Torque from a dynamometer enters a training machine here: 678 N m both ways, 1,400 N m in braking. Half goes on into a cross shaft, half into a crank beside it.

Distances are from the inner end, which butts against a bearing ring:
- Cross shaft: 40 mm, ends 92 mm inside; a 12 mm spring pin crosses it at 68 mm.
- A stop plate, bored 60.3 mm, sits at 20 to 30 mm, and the crank plate, with the same bore, at 96 to 108 mm. Both are fixed to this part for good.
- The coupling's hub is 65 mm long, with a 40 H7 bore and two keyways for 12 x 8 keys. It drives at 174 to 239 mm, and must slide back 62 mm and stop there.
- As little backlash as sliding keys allow. Indoors; 60 a year.

Everything lies on one axis, so it is one turned piece: a 60 mm hub, 112 mm long, then a spigot 39.96 mm across, to 244 mm. The shoulder at 112 mm is where the coupling's hub stops when slid back, so it needs no collar.

The hub is bored 40 mm, 94 mm deep, 2 mm past the shaft's end. The crank sits beyond the bore, on solid steel. S355 welds well to both plates. Their heat would distort a finished bore, so it is bored to size, and drilled for the pin, after welding.

Two keys share the torque: 678 / 0.04 = 17 kN each, where a single key would take 34 kN. Their seats are 100 mm long and 5 mm deep, from 138.5 to 238.5 mm, so the coupling stays on the keys as it slides. With both seats cut, the spigot's torsion is about 63 MPa, and 130 MPa in braking.

CAD program (OpenSCAD, mm):

```openscad
// Input hub. The right crank's hub, whose spigot carries the coupling. spare is left in its bore until it is welded.

$fn = 96;
eps = 0.1;

CRANK_T = 12;
LOW_CRANK_X = 250;
HUB_D = 60;
HUB_X = 154;
SHAFT_D = 40;
SHAFT_PLAY = 0.04;
SHAFT_X = [-246, 266];
INPUT_X = -398;
CROSS_PIN = 12;
CROSS_PINS_X = [222, -222];
KEY_WIDE = 12;
KEY_LONG = 100;
KEY_SEAT = 5;
KEY_X = -342.5;
SIDES = [1, -1];  // of the axis, a key seat on each

HUB_LONG = LOW_CRANK_X + CRANK_T - HUB_X + 4;
INPUT_LONG = -INPUT_X - HUB_X;
INPUT_DEEP = 2 - SHAFT_X[0] - HUB_X;
INPUT_KEY_Z = -KEY_X - HUB_X;
spare = 0;
keyed = true;

r = HUB_D / 2;
bore = SHAFT_D / 2;
spigot = (SHAFT_D - SHAFT_PLAY) / 2;

module slot(long, wide) {
    hull()
        for (s = [1, -1])
            translate([s * (long - wide) / 2, 0])
                circle(d = wide);
}

difference() {
    rotate_extrude()
        polygon([
            [0, INPUT_DEEP], [bore - spare, INPUT_DEEP],
            [bore - spare, 1 + spare], [bore + 1, 0],
            [r - 1, 0], [r, 1],
            [r, HUB_LONG - 1], [r - 1, HUB_LONG],
            [spigot + 0.8, HUB_LONG], [spigot, HUB_LONG + 0.8],
            [spigot, INPUT_LONG - 1], [spigot - 1, INPUT_LONG],
            [0, INPUT_LONG]
        ]);

    translate([0, 0, -CROSS_PINS_X[1] - HUB_X])
        rotate([90, 0, 0])
            cylinder(d = CROSS_PIN, h = HUB_D + 2 * eps, center = true);

    if (keyed)
        for (s = SIDES)
            translate([s * (bore - KEY_SEAT), 0, INPUT_KEY_Z])
                rotate([0, s * 90, 0])
                    linear_extrude(KEY_SEAT + eps)
                        slot(KEY_LONG, KEY_WIDE);
}
```
